At the top of a push rod made of two 6 mm steel plates, 30 mm apart and 60 mm wide, this piece holds the M20 × 1.5 stud of a rod end. The ball's centre lies 43 mm beyond the end of the plates, and the stud reaches 78 mm from it. A thin lock nut sits on the piece. The rod carries up to 4.1 kN of push and 2.2 kN of pull, 12.5° off the stud's axis. Each plate has four 9 mm holes, 17.5 mm either side of the axis and 10 and 31 mm from its end, and a 6.05 mm hole midway between each pair. It works indoors, and 360 are made a year.

The load slants across the stud, so the joint to the plates must resist turning as well as push. About the middle of the fixings the moment is 4.1 × sin 12.5° × 63.5 = 56 Nm.

Two 6 mm dowels, 35 mm apart, take it. Each sees about 1.6 kN from the moment and 2.0 kN from the push, shared by two plates, or some 64 MPa of shear. They are tight in 5.99 mm holes. Four M8 threads go right through and clamp both plates.

The block is 60 × 42 × 30 mm, sawn from C45 flat bar, whose 30 mm thickness sets the plates' gap. The stud's thread runs through the full height, and 35 mm of it is engaged, 1.75 diameters. That leaves 5 mm of steel to each face and 3.5 mm to the M8 holes.

The top is milled square for the lock nut. The block is blackened, so it adds no paint to the clamped joints. The plates are painted, and must be masked where they lie on the block and under the screws' washers, or the screws lose preload as the paint creeps.

The part in OpenSCAD (millimetres):

```openscad
// Link head.

$fn = 96;

HANDS = [1, -1];  // right and left
LINK_GAP = 30;
LINK_W = 60;
HEAD_H = 42;
HEAD_SCREW_X = 17.5;
HEAD_SCREW_ROWS = [10, 31];
HEAD_DOWEL_SEAT = 5.99;
ROD_D = 20;
eps = 0.01;

// Each point and its mirror image.
function both(points) = [for (p = points, m = HANDS) [m * p[0], p[1]]];

HEAD_HOLES = both([for (row = HEAD_SCREW_ROWS) [HEAD_SCREW_X, -row]]);
HEAD_DOWELS = both([[HEAD_SCREW_X, -(HEAD_SCREW_ROWS[0] + HEAD_SCREW_ROWS[1]) / 2]]);

// Round holes, to cut from a profile.
module holes(points, d) {
    for (p = points)
        translate(p)
            circle(d = d);
}

module head() {
    difference() {
        linear_extrude(height = LINK_GAP, center = true)
            difference() {
                translate([-LINK_W / 2, -HEAD_H])
                    square([LINK_W, HEAD_H]);
                holes(HEAD_HOLES, 8);
                holes(HEAD_DOWELS, HEAD_DOWEL_SEAT);
            }
        translate([0, eps, 0])
            rotate([90, 0, 0])
                cylinder(d = ROD_D, h = HEAD_H + 2 * eps);
    }
}

head();
```
